For a rack supply, 500 a year: the low-voltage board with the processor and the tool's ports.
- Datum: middle of the case's rear edge; x right, y forward. The rear wall's inner face is at y 1.5 mm.
- The ports are soldered to this board and pass through the wall. Their board locks need:
  - control, DA-15: 3.2 mm holes at x 0 ± 16.66, y 11.3
  - serial, DE-9: 3.2 mm holes at x 58 ± 12.5, y 11.3
  - USB-B: 2.3 mm holes at x 100 ± 6, y 10.3
- A reset button at x 117.5 has pins at ±2.25, y 4.5 and ±3, y 6.9.
- Room: x −83 (high-voltage socket beyond) to 194 (beyond it the studs of a switch, which is fitted before the board), y up to 123 (cable mounts beyond).
- Plugs push with up to 50 N towards +y.

The ports fix the rear edge; the rest of the outline is mine to choose. I make the board 270 × 104.5 mm in 1.6 mm FR4, from x −77 to 193 and from y 2.5 to 107. The rear edge is 1 mm off the wall, so the board can slide back until the ports are through without jamming. The left edge keeps 6 mm more from the high-voltage socket than the room demands, and the front leaves 16 mm for cables.

Plug forces go through the board into the case, so the fixings matter. There are six M3 holes. Three stand towards the rear, at (−72, 20), (82, 32) and (188, 20), and steady the rear edge when a plug goes in. Three more lie along the front at y 102. Shared evenly, 50 N is about 8 N a screw.

The lock holes match the connectors, and the reset button gets four 1.1 mm holes. The board is etched with four layers and drilled in the same run.

CAD program (CadQuery, mm):

```python
"""Controller board."""

import cadquery as cq

SHEET = 1.5
M3_CLEAR = 3.2
PCB, BOARD_HOLE = 1.6, M3_CLEAR
LOW_Z = 10
CONTROL_OUTLINE = (-77, 2.5, 193, 107)
CONTROL_HOLES = [(188, 102), (69, 102), (-72, 102), (82, 32), (188, 20), (-72, 20)]
CONTROL_TOP, PORT_AXIS, USB_AXIS, RESET_AXIS = LOW_Z + PCB, 6.25, 5.5, 2.5
IO_AT, SERIAL_AT = (0, CONTROL_TOP + PORT_AXIS), (58, CONTROL_TOP + PORT_AXIS)
USB_AT, RESET_AT = (100, CONTROL_TOP + USB_AXIS), (117.5, CONTROL_TOP + RESET_AXIS)
SHELL_A = (24.66, 33.32)
SHELL_E = (16.33, 25)
USB_W = 12
FLANGE_Y = SHEET + 0.3  # the board's D connectors stand clear of the bent wall
D_SUB_Y, USB_Y = FLANGE_Y + 9.5, 10.3  # board locks
RESET_Y, RESET_PINS = SHEET + 2, [(-2.25, 1), (2.25, 1), (-3, 3.4), (3, 3.4)]  # its face; contacts and frame legs behind it
PIN_HOLE = 1.1


def plate(outline, holes, thickness=PCB, hole_d=BOARD_HOLE):
    x0, y0, x1, y1 = outline
    return (
        cq.Workplane("XY")
        .box(x1 - x0, y1 - y0, thickness, centered=False)
        .translate((x0, y0, 0))
        .edges("|Z")
        .fillet(2)
        .faces(">Z")
        .workplane(origin=(0, 0, 0))
        .pushPoints(holes)
        .hole(hole_d)
    )


board = plate(CONTROL_OUTLINE, CONTROL_HOLES)
for at, y, apart, d in ((IO_AT, D_SUB_Y, SHELL_A[1], M3_CLEAR), (SERIAL_AT, D_SUB_Y, SHELL_E[1], M3_CLEAR), (USB_AT, USB_Y, USB_W, 2.3)):
    board = (
        board.faces(">Z")
        .workplane(origin=(at[0], y, 0))
        .pushPoints([(-apart / 2, 0), (apart / 2, 0)])
        .hole(d)
    )
board = (
    board.faces(">Z")
    .workplane(origin=(RESET_AT[0], RESET_Y, 0))
    .pushPoints(RESET_PINS)
    .hole(PIN_HOLE)
)

result = board
```
